Current of 8.7 A has to pass from a heating element's nickel pin to a plug-in contact further along the same axis. The pin is 2.5 mm thick and stands 15 mm clear of its seal; count from its end as zero. The contact's sprung tail, 3.3 mm at the crest, has its tip at 47 mm and its collar at 59 mm, slides 0.5 mm as the heater warms, and must pull out by hand. All this lies in air inside a ceramic tube of 5.6 mm bore, at about 200 °C near the pin. Each year takes 400 pieces.

Nickel 200 welds to the pin, which is the same metal. The rod is turned from 5 mm bar, 60 mm long, and has 0.3 mm of play a side in the ceramic.

One end has a socket of 2.6 mm, 6 deep. The pin enters it by 5 mm, and the spare millimetre lets the rod be set to a height gauge before welding. The other end has a 3.2 mm bore, 12 deep, which closes the contact's 3.3 mm crest by 0.1 mm. Its 4.2 mm cone leads the tail in, and 4 mm stay free below the tip.  At the bore 11.6 mm² of section remains, so 8.7 A makes 0.75 A/mm².

CAD program (OpenSCAD, mm):

```openscad
// Conductor rod. It stands on its socket end; the heating element's pin ends at z = 5.

$fn = 96;

COLD_PIN_D = 2.5;
ROD_D = 5;
ROD_L = 60;
ROD_SOCKET = 6;
GAP = 0.1;
JACK_D = 3.2;
JACK_DEEP = 12;
JACK_CONE = 4.2;
JACK_ANGLE = 60;
eps = 0.01;

module rod() {
    sink = JACK_CONE / 2 / tan(JACK_ANGLE / 2);  // countersink mouth to its tip

    difference() {
        cylinder(h = ROD_L, d = ROD_D);

        // cold pin socket
        translate([0, 0, -eps])
            cylinder(h = ROD_SOCKET + eps, d = COLD_PIN_D + GAP);

        // countersunk jack
        translate([0, 0, ROD_L - JACK_DEEP])
            cylinder(h = JACK_DEEP + eps, d = JACK_D);
        translate([0, 0, ROD_L - sink])
            cylinder(h = sink + eps, r1 = 0, r2 = (sink + eps) * tan(JACK_ANGLE / 2));
    }
}

rod();
```
